Under a wooden boot-scraper grid, three of these keep the wood off wet tiles and stop the mat from sliding; 90,000 a year.

Positions are taken from the middle of the strip's line, on the slats' underside:

- five slats, 36 mm wide, cross the line at 0, ±56 and ±112 mm, so the grid ends at ±130 mm;
- steel screw heads, 7 mm across, lie flush in the slats. They are on the line under the middle of the mat, and 3 mm to one side of it under the outer strips. Along the line they lie 7 mm either side of the middle of each inner slat, and at ±105 mm on the end slats. All must be covered;
- on the outer strips the slats end 14 mm to that same side.

With nobody on the mat, the wood must stand at least 4 mm off the floor. No metal, including whatever holds the strip, may touch the tiles. An adult's heel can bring 1,000 N down near one strip. Expect rain, frost and sunlight.

EPDM stands up to sun, frost and water, and a constant section can be extruded and simply cut to length. At 256 mm the strip stops 2 mm inside the grid at each end and runs under all five slats.

The section is two round ribs, 5 mm across and 10 mm apart, joined by a 1.5 mm web. That makes it 15 mm wide. The furthest screw head reaches 6.5 mm from the line, so it is covered with 1 mm to spare. The ribs lift the wood 5 mm.

The web lies at the top, flat against the slats, with 3.5 mm of free height below it. Staples with a 1 mm crown go through it between the ribs, one at the middle of each slat. The crown is 26 mm long and lies along the strip, so its legs straddle the screw heads with 1.5 mm to spare. Pressed 0.3 mm into the rubber, the crown stands 2.8 mm above the floor. Under a flat strip of the same height the crowns would stand 0.7 mm proud and scratch the tiles. How far the ribs squash under a heel, and how they grip wet tile, must be tested.

CAD program (CadQuery, mm):

```python
"""Rubber strip. Two round ribs under a web; the web's back lies against the slats' underside, at z = 5. The floor is at z = 0."""

import math

import cadquery as cq

STRIP_L = 256  # one length under all slats
RIB_D, RIB_PITCH, WEB_T = 5, 10, 1.5

# where the underside of the web meets the ribs
web_z = RIB_D - WEB_T
web_x = RIB_PITCH / 2 - math.sqrt((RIB_D / 2) ** 2 - (web_z - RIB_D / 2) ** 2)

strip = (
    cq.Workplane("XZ")
    .moveTo(-RIB_PITCH / 2, RIB_D)
    .lineTo(RIB_PITCH / 2, RIB_D)
    .threePointArc((RIB_PITCH / 2, 0), (web_x, web_z))
    .lineTo(-web_x, web_z)
    .threePointArc((-RIB_PITCH / 2, 0), (-RIB_PITCH / 2, RIB_D))
    .close()
    .extrude(STRIP_L / 2, both=True)
)

result = strip
```
